- What it does: carries half of an aircraft's cabin from the rotor hub above it. Lengths run from the hub's axis, forward negative; heights from the underside of the hub's plate, on which the beam's top bears.
- Hub bolts: M12, at −160 and +160, put in from below. Each stands in a 20 mm sleeve that takes its squeeze against the inside of the beam's top wall. Its head bears on a 6 mm pad, 40 mm across, which lies against the beam's underside and leads the bolt's pull into both webs.
- Supports below: 40 mm square posts at 221.5 and 811.5, and a 30 mm square diagonal at −110. They are cut to suit the beam's height and welded to it.
- Door-hinge plates are welded under it at −484 to −472 and −44 to −32.
- Room: 93 mm down, to the roof of the battery bay. This begins at 201.5, behind both bolts, so their pads and heads may hang lower.
- Load: 10 kN at the front bolt.
- Yearly need: 4.

The front bolt lies 50 mm ahead of the diagonal, so the beam bends most at that support: 10 kN × 50 mm = 0.5 kN m. A 40 × 80 × 3 mm box section has a modulus of 14,000 mm³, which gives 36 MPa. That suits 6061 beside a weld. The 40 mm width matches the posts, and 80 mm of height fits the 93 mm of room.

It is sawn from stock to 1321.5 mm. The rear end is flush with the rear post's back, and the front end reaches −490, just past the hinge plate.

At each bolt the two walls are drilled differently. The top has a 13.5 mm hole for the bolt alone. The bottom has 20.5 mm, so that the sleeve slides in and stands against the top wall. The bolt can then be tightened hard without crushing the box.

CAD program (CadQuery, mm):

```python
"""Roof beam. z runs forward from its rear end, 831.5 behind the hub's axis; y runs up from the middle of its height, 40 below the hub's plate."""

import cadquery as cq

CLEAR = {3: 3.4, 4: 4.5, 5: 5.5, 6: 6.6, 8: 9, 12: 13.5, 22: 22.4, 40: 40.5}  # clearance holes
GEAR_Y = 750
SPAR = 80
PLATE = 1.5
REAR_Y = GEAR_Y + SPAR / 2
BEAM_W = 40
ROOF_BEAM_H = 80
ROOF_BEAM_WALL = 3
ROOF_BEAM_NOSE = -490
ROOF_BOLT_Y = 160
ROOF_SLEEVE = (20, 3)
BEAM_TAIL = REAR_Y + PLATE + BEAM_W
ROOF_BEAM_L = BEAM_TAIL - ROOF_BEAM_NOSE

tube = (
    cq.Workplane("XY")
    .rect(BEAM_W, ROOF_BEAM_H)
    .rect(BEAM_W - 2 * ROOF_BEAM_WALL, ROOF_BEAM_H - 2 * ROOF_BEAM_WALL)
    .extrude(ROOF_BEAM_L)
)

for way, d in ((1, CLEAR[12]), (-1, ROOF_SLEEVE[0] + 0.5)):
    holes = (
        cq.Workplane("XZ", origin=(0, way * ROOF_BEAM_H / 2, BEAM_TAIL))
        .pushPoints([(0, ROOF_BOLT_Y), (0, -ROOF_BOLT_Y)])
        .circle(d / 2)
        .extrude(way * ROOF_BEAM_WALL)
    )
    tube = tube.cut(holes)

result = tube
```
